- The insulating layer of a duct's long side wall; it also backs the pivot of a damper.
- Datum: middle of the wall's lower edge; x along, z up.
- End walls: inner faces at x = ±412.75 mm. Sealing tape and a cap lie on the wall's top, at z = 441.3 mm.
- Skins: 0.5 mm steel, glued to both faces.
- Framing timber stands 33 mm outside the duct's inner face; tape must fill a gap of 5 to 12 mm.
- Pivot bushing: at x = 137, z = 414.3 mm, tapering from 14.0 mm at the inside to 13.6 mm at the outside. The skins' holes clear it by 0.1 mm all round. Load up to 250 N.
- Screws, 4.2 mm, reaching up to 12 mm in. From outside: x = ±401.75 at z = 32, 220 and 408; x = ±236 at z = 430.3. From inside: x = ±330 at z = 32; x = 151.9 at z = 174.7.
- Attic down to -20 °C; the wall must not sweat.
- 2,000 a year.

Insulation asks for thickness, and the timber limits it. With its skins the wall may be 21 to 28 mm thick. I take 22 mm of rigid foam, which makes 23 mm and leaves a 10 mm gap for the tape. At about 0.03 W/m·K it gives 0.7 m²K/W.

The board is routed to 825.5 x 441.3 mm, with every hole cut straight through in the same setting. The 3 mm pilots line up with those in the skins, so screws from either side find their way.

The pivot hole is 13.6 mm, the bushing's small end, so the taper presses into the foam and sits without rattle. Foam alone would carry 250 N over 14 x 22 mm, or 0.81 MPa, which a light grade may not stand. Once it gives 0.1 mm, the steel skins take the load.

CAD program (CadQuery, mm):

```python
"""Long core."""

from math import cos, radians, sin, tan
import cadquery as cq

SIDES = (-1, 1)
PILOT_4 = 3
CEILING = 298
SKIN, CORE = 0.5, 22  # skins from prepainted coil, laminated on a core against a fence and a pin in the pivot hole
BOARD = CORE + 2 * SKIN
IN_X = 825.5 / 2
WALL_H = 441.3
OUT_X = IN_X + BOARD
TOP = CEILING + WALL_H
CORNER_SCREW = 34
SCREW_ROWS = (32, 220, 408)
LONG_SCREW_X = 236
SKIRT_SCREW = 11
STOP = 85
STOP_ARM = 240
STOP_D = 20
BUSH_D = 14
BUSH_DRAFT = 0.5
BAR_T = 8
UNDER = TOP - BOARD
HINGE_X, HINGE_Z = 137, UNDER - BAR_T / 2
STOP_X = HINGE_X + STOP_ARM * cos(radians(STOP)) + (BAR_T - STOP_D) / 2 * sin(radians(STOP))
STOP_Z = HINGE_Z - STOP_ARM * sin(radians(STOP)) + (BAR_T - STOP_D) / 2 * cos(radians(STOP))
ANGLE_SCREW = 330


def panel(length, height, t, *hole_sets):
    """One layer of a board, lying flat, its origin in the middle of the board's lower edge."""
    layer = cq.Workplane("XY").box(length, height, t, centered=(True, False, False))
    for points, d in hole_sets:
        layer = layer.cut(cq.Workplane("XY").pushPoints(points).circle(d / 2).extrude(t))
    return layer


def wall_pilots(half, screw):
    """Pilot holes of an outer skin: for the corner brackets and the cap."""
    row = [(half - CORNER_SCREW, z) for z in SCREW_ROWS] + [(screw, WALL_H - SKIRT_SCREW)]
    return [(s * x, z) for s in SIDES for x, z in row], PILOT_4


LONG_PILOTS = wall_pilots(OUT_X, LONG_SCREW_X)
ANGLE_PILOTS = [(s * ANGLE_SCREW, SCREW_ROWS[0]) for s in SIDES]
STOP_PILOT, PIVOT = [(STOP_X, STOP_Z - CEILING)], [(HINGE_X, HINGE_Z - CEILING)]
LONG_INNER_PILOTS = (ANGLE_PILOTS + STOP_PILOT, PILOT_4)
BUSH_TIP_D = round(BUSH_D - 2 * BOARD * tan(radians(BUSH_DRAFT)), 1)

result = panel(2 * IN_X, WALL_H, CORE, (PIVOT, BUSH_TIP_D), LONG_PILOTS, LONG_INNER_PILOTS)
```
